This is the foot of a robot vacuum's sprung bumper, 86.5° to each side of the nose. Datum: the floor under the robot's centre, nose toward −y.

- A window stands on it: outer radius 150.4 mm, foot at z 23.
- The upper bumper has screw bosses at radius 142, at ±20°, ±58° and ±82°. A sensor board, underside at z 44.5, lies under the inner four; the outer two end at z 44.5. Screws are 2.2 × 9.5, driven from below.
- Two fixed sleeves, 5.6 mm in diameter, stand at (±109.2, −76) on two bosses of the chassis, which end at z 20.9, level with the chassis rim that runs under the strip. Their flanges start at z 23.2.

The bumper must move 4 mm back, or 2 mm aside while going 2.3 mm back, and return to centre. It meets furniture with 0.1 J. We need 60,000 a year.

The sleeves have to guide, centre and stop the bumper, so I give the strip two inward tongues with kite-shaped windows. The front of each kite allows the 4 mm stroke. Its flanks turn a side blow into a backward one, and its home corner, with 0.02 mm of radial play, centres the bumper. There are at least 2 mm of wall round each window.

The floor runs from z 21 to 23. That leaves 0.1 mm over the rim and 0.2 mm under the flanges, so it slides without tipping. The outer lip reaches radius 152.5, which is 2.1 mm beyond the window, and takes the knock on an upright face. It rises to z 32.5 and hides the window's foot.

Six hollow posts rise to z 44.5. The screw heads sit inside them at z 42.5, so a 9.5 mm screw passes the 2 mm seat and still bites well. Moulded ABS gives lip, tongues and posts in one piece; the posts have 0.6° of draft.

The model, in CadQuery:

```python
"""Bumper strip."""

import math
import cadquery as cq

WALL = 2
FINE = 0.6
CLEAR_S = 2.4
SINK_S = 4.7
SIDES = (1, -1)
BODY_R = 148
BUMPER_ARC = 86.5
BUMPER_TRAVEL, BUMPER_SWAY = 4, (2, 2.3)  # straight back; struck on a flank it goes so far aside and back
WINDOW_R = 150.4
LIP_R, LIP_Z = 152.5, (21, 32.5)
STRIP_R, STRIP_Z = 142, LIP_Z[0] + WALL  # inner edge and top of the strip's floor
BUMPER_SCREWS = (-82, -58, -20, 20, 58, 82)
TONGUE_AT = (109.2, -76)
SLEEVE_D = 5.6
SENSOR_Z = 44.5


def on_rim(r, angle):
    """The point at a radius, so many degrees to the left of the nose."""
    return r * math.cos(math.radians(angle - 90)), r * math.sin(math.radians(angle - 90))


def taper(height, angle=FINE):
    return height * math.tan(math.radians(angle))


def turned(*corners):
    """The solid that an (r, z) profile sweeps about z. Its seam lies toward the rear."""
    return cq.Workplane("YZ").polyline(corners).close().revolve(360, (0, 0), (0, 1))


(foot, top), inner = LIP_Z, WINDOW_R + 0.1
(x, y), (aside, back), r = TONGUE_AT, BUMPER_SWAY, SLEEVE_D / 2 + 0.02
floor = cq.Workplane("XY", origin=(0, 0, foot))

strip = (
    turned((STRIP_R, foot), (LIP_R - 1.4, foot), (LIP_R, foot + 1.4), (LIP_R - 0.15, top),
           (inner + 0.15, top), (inner, STRIP_Z), (STRIP_R, STRIP_Z))
    .faces(">Z").edges(cq.selectors.RadiusNthSelector(-1)).fillet(1.3)
)

# A slice of the plan, BUMPER_ARC degrees to each side of the nose
wedge = (
    floor.polyline([(0, 0)] + [on_rim(2 * BODY_R, f * BUMPER_ARC) for f in (-1, 0, 1)]).close()
    .extrude(top - foot, taper=FINE)
)
strip = strip.intersect(wedge)

for s in SIDES:  # tongues with a kite-shaped window: its point centres the bumper and takes up an error of pitch, and its flanks turn a glancing blow into a stroke
    home, right, far, left = (s * x, y), (s * x - aside, y - back), (s * x, y - BUMPER_TRAVEL), (s * x + aside, y - back)
    window = floor.polyline([home, right, far, left]).close().offset2D(r).extrude(WALL)
    tongue = (
        floor.polyline([home, right, (right[0], y - 30), (left[0], y - 30), left]).close()
        .offset2D(r + WALL).extrude(WALL)
        .intersect(floor.circle(STRIP_R + 2).extrude(WALL))
        .cut(window)
    )
    strip = strip.union(tongue)

root_r = 7.3 / 2 + taper(SENSOR_Z - foot - 1.4)
sink_z = SENSOR_Z - WALL
boss = turned((0, foot), (root_r, foot), (root_r, foot + 1.4), (7.3 / 2, SENSOR_Z), (0, SENSOR_Z))
bore = turned((0, foot), (SINK_S / 2 + taper(sink_z - foot), foot), (SINK_S / 2, sink_z),
              (CLEAR_S / 2, sink_z), (CLEAR_S / 2, SENSOR_Z), (0, SENSOR_Z))
for angle in BUMPER_SCREWS:
    at = (*on_rim(STRIP_R, angle), 0)
    strip = strip.union(boss.translate(at)).cut(bore.translate(at))

result = strip
```
